Two of these carry the cross shaft that swings a ladle's lid. Make the left and right ones identical.

The shaft is 40 mm and turns in a bought bronze bush, 44 outside and 25 long, which your part holds. Take the shaft's axis as datum. A 12 mm steel rail stands upright with its rear face 32 mm in front of the axis. It reaches from 147 to 53 mm below the axis and has 11 mm holes at 110 and 74 below. Screws come from its front. The mast passes 70 mm behind the axis, and a lever turns 1 mm inboard.

The lid's cylinder pushes up beside one bearing with up to 7.9 kN, and that bearing takes 7.7 of it. The lid must come off the vehicle as a unit. 24 a year.

At 7.7 kN the bush sees 7,700 / (40 × 25) = 7.7 MPa, which is light for bronze at this slow swing. The part can therefore be a single plate as thick as the bush is long: 25 mm S355, cut to outline, with the 44 mm seat bored.

The plate stands on edge against the rail. Two M10 threads, 26 deep, enter its front edge at mid-thickness, so the same part fits left and right. Once the cylinder's pin is out, unscrewing them frees the lid with its shaft.

The push acts 32 mm behind the rail, a moment of 246 N m that pries about the rail's top edge. The lower screw, 57 mm below that edge, takes about 3.8 kN, which an M10 carries easily.

Round the bore 10 mm of steel remain toward the rail and 14 elsewhere. The head reaches 36 mm behind the axis, well short of the mast. Below it the plate tapers to a 36 mm foot, enough for the threads.

CAD program (CadQuery, mm):

```python
"""Lid bearing.

x runs forward from the vehicle's rear face, y up from the floor, z through the plate; the shaft's axis, the brief's datum, lies at x 1190, y 1630.
"""

import cadquery as cq

BAR_Y = 1222
LID_PIVOT = (1190, 1630)
LID_BEARING_T = 25
LID_BEARING_SCREW_Z = (1520, 1556)


def outline(*corners):
    """A polygon plate; a third number rounds that corner."""
    plate = cq.Workplane("XY").polyline([c[:2] for c in corners]).close().extrude(LID_BEARING_T)
    for c in corners:
        if len(c) > 2:
            corner = cq.selectors.NearestToPointSelector((*c[:2], LID_BEARING_T / 2))
            plate = plate.edges("|Z").edges(corner).fillet(c[2])
    return plate


y, z = LID_PIVOT
part = outline(
    (BAR_Y, LID_BEARING_SCREW_Z[0] - 18),
    (BAR_Y, z + 36, 30),
    (y - 36, z + 36, 30),
    (y - 36, z - 40, 20),
    (BAR_Y - 36, LID_BEARING_SCREW_Z[0] - 18, 8),
)
part = part.cut(cq.Workplane("XY").moveTo(*LID_PIVOT).circle(44 / 2).extrude(LID_BEARING_T))

screws = (
    cq.Workplane("YZ", origin=(BAR_Y, 0, LID_BEARING_T / 2))
    .pushPoints([(v, 0) for v in LID_BEARING_SCREW_Z])
    .circle(10 / 2)
    .extrude(-26)
)

result = part.cut(screws)
```
